Two main battery leads cross the front of an aluminium bulkhead in a quadcopter. They carry up to 75 A and must not chafe on the metal when the aircraft shakes.

- Leads: two, each 4.6 mm over the insulation, running side by side across the sheet.
- Keep both at least 2 mm from the sheet.
- Leads go in and out by hand, with the clip already fitted.
- Mounting: one 2.4 mm hole in sheet 0.91 mm thick, for a 2.2 x 6.5 tapping screw from behind.
- Room: a computer module begins 9 mm above the hole.
- Quantity: 300 a year.

I make this a small block with two open channels, sintered in PA12. The nylon insulates and is springy enough to snap, and 300 pieces don't justify a mould.

Each channel is 4.6 mm round, like the lead, with a mouth of 3.8 mm. The insulation gives by 0.8 mm on its way in and then can't shake out. The channels' floors are 3.3 mm above the sheet, which keeps the leads off it with some reserve.

The channels stand 9.2 mm apart. That leaves a 4.6 mm rib between them, and the screw goes up into it through a 1.7 mm pilot, 7 mm deep. Past the sheet, 5.6 mm of the screw bites, so it doesn't reach the end. The block is 16 mm high on the bulkhead, 8 mm to each side of the screw, and so stays under the computer. It is 8 mm long.

The model, in CadQuery:

```python
"""Lead clip. The two main leads snap into it, and it holds them clear of all metal"""

import cadquery as cq

SMALL_PILOT = 1.7
HEAVY = 4.6
CLIP_SIZE = (8, 16, 8.5)
CLIP_LEADS = [(-4.6, 5.6), (4.6, 5.6)]

length, width, height = CLIP_SIZE
leads = cq.Workplane("YZ").pushPoints(CLIP_LEADS).circle(HEAVY / 2).extrude(length / 2, both=True)
mouths = (
    cq.Workplane("YZ")
    .pushPoints([(y, z + height / 2) for y, z in CLIP_LEADS])
    .rect(HEAVY - 0.8, height)
    .extrude(length / 2, both=True)
)
pilot = cq.Workplane("XY").circle(SMALL_PILOT / 2).extrude(7)

clip = (
    cq.Workplane("XY")
    .box(length, width, height, centered=(True, True, False))
    .edges("|X")
    .fillet(0.5)
    .cut(leads)
    .cut(mouths)
    .cut(pilot)
)

result = clip
```
